Four joists carry the 8 mm plates of an operating floor round a furnace, with their tops 6,122 mm above ground: two lie between side beams whose inner faces are 5,080 apart, and two run crosswise between the first pair, whose inner faces are also 5,080 apart. The worst-loaded one bears 17 kN spread along it and 10 kN from each cross joist, at 400 and 3,665 from one end; this covers 2 kN/m² for people and the floor's own weight. A ladder's two side rails end under one of the joists, 5,922 above ground, each with a head 63 long across the joist; 120 are needed a year, for a dry hall.

All four places ask for the same length, so one piece serves them: hollow section sawn square at 5,080. Mild steel is strong enough and welds readily to beams and plates.

The section is 100 x 200 x 6, standing on edge. In the worst-loaded joist the bending at mid-span is 17 × 5.08 / 8 + 10 × (0.4 + 1.415) / 2 = 19.9 kN m. With a section modulus of about 173 cm³ that gives 115 MPa, and the peak 0.6 m away is 118, half of the steel's 235 MPa yield. Laid flat, the same tube would be a third weaker, because its depth would halve.

The depth of 200 also puts the underside at 5,922, where the ladder ends. Between its rounded corners the underside is flat for 82 mm, so the ladder's 63 mm heads bear fully. A closed section also resists twisting where a cross joist loads it from one side only.

CAD program (CadQuery, mm):

```python
"""Floor joist, lying along Y. The origin is its middle, 6,022 mm above ground."""

import cadquery as cq

FLOOR_Y0 = -2115
FLOOR_Y1 = 3165
FASCIA_W = 100
FLOOR_SPAN = FLOOR_Y1 - FLOOR_Y0 - 2 * FASCIA_W
JOIST = (100, 200, 6)


def box_tube(u, v, wall, length):
    """A hollow section with its drawn corners."""
    outer = cq.Workplane("XY").box(u, length, v).edges("|Y").fillet(1.5 * wall)
    inner = (
        cq.Workplane("XY")
        .box(u - 2 * wall, length, v - 2 * wall)
        .edges("|Y")
        .fillet(wall / 2)
    )
    return outer.cut(inner)


result = box_tube(*JOIST, FLOOR_SPAN)
```
